A toothed belt drives the brush of a cleaning robot at the head's right end. Its guard consists of a side wall and this outer face, to which the wall is joined along the edge. 300 a year.

From the roller's axis, seen from the side (mm):
- The roller's pulley has 51 flanges and sits on the axis. The bearing behind it reaches 34 forward and 34 back.
- The motor's pulley, also 51 across its flanges, lies 112 behind and 43 above. It shifts by 2 either way along the line between the pulleys.
- A post with an M6 thread stands 50 behind and 19 above, and ends 50 outboard of the end plate. The rotating parts end 3 short of that.
- Two 4 mm pins in the end plate stand 1 ahead, one 42.6 above and one 32.6 below. The lower one lies 0.4 inside the guard's wall, the upper one 1.3, and they keep the guard from turning on the post.
- The end plate's lowest edge is 41 below the axis; stay above it.

The guard keeps out fingers, spray and grit, and comes off for belt changes.

Nothing loads this face but knocks, so a flat 2 mm sheet of 5052 is enough. It welds well to a bent wall of the same alloy, and a laser cuts the outline without tooling.

The outline follows the drive. A 42 mm radius goes round the roller's pulley and bearing. Two straight edges run back from it to a rear end 70 mm high, with 6 mm corners, round the motor's pulley. Inside a 2 mm wall, the motor's flange still clears the upper edge by about 1.1 mm at the worse end of its shift, if the guard sits true. The play of 0.3 mm at the screw and 0.4 mm at the lower pin can together lower that edge by up to 1.2 mm, and it would then rub, so the rear end is held up while the screw is tightened. The lowest point lies 37 mm below the roller's axis, above the end plate's edge.

A single 6.6 mm hole sits over the post, which stands between the two runs of the belt. One M6 screw therefore frees the whole guard. The face is tumbled to take off its sharp edge and powder coated after welding.

The part in CadQuery (millimetres):

```python
"""Drive cover face, seen from outside: x forward, y up, z outboard from its inner side. The roller's axis lies at (282, 75)."""

import math
import cadquery as cq

CLEARANCE = {3: 3.4, 4: 4.5, 5: 5.5, 6: 6.6, 8: 9}
GUARD_T = 2
GUARD_REAR = 136
GUARD_TOP = 155
GUARD_LOW = 85
GUARD_NOSE = (283, 80)
GUARD_NOSE_R = 42
GUARD_CORNER = 6
POST = (232, 94)


def polar(r, angle, centre=(0, 0)):
    return centre[0] + r * math.cos(math.radians(angle)), centre[1] + r * math.sin(math.radians(angle))


def guard_slope(z, way):
    """Heading of the drive cover's top (way 1) or underside (-1), from its rear corner at height z to the nose."""
    dx, dz = GUARD_NOSE[0] - GUARD_REAR, GUARD_NOSE[1] - z
    return math.degrees(math.atan2(dz, dx) + way * math.asin(GUARD_NOSE_R / math.hypot(dx, dz)))


top, low = guard_slope(GUARD_TOP, 1), guard_slope(GUARD_LOW, -1)
nose = [polar(GUARD_NOSE_R, a, GUARD_NOSE) for a in (low - 90, 0, top + 90)]

face = (
    cq.Workplane("XY")
    .moveTo(*nose[2])
    .lineTo(GUARD_REAR, GUARD_TOP)
    .lineTo(GUARD_REAR, GUARD_LOW)
    .lineTo(*nose[0])
    .threePointArc(nose[1], nose[2])
    .close()
    .moveTo(*POST)
    .circle(CLEARANCE[6] / 2)
    .extrude(GUARD_T)
    .edges("|Z")
    .edges("<X")
    .fillet(GUARD_CORNER)
)

result = face
```
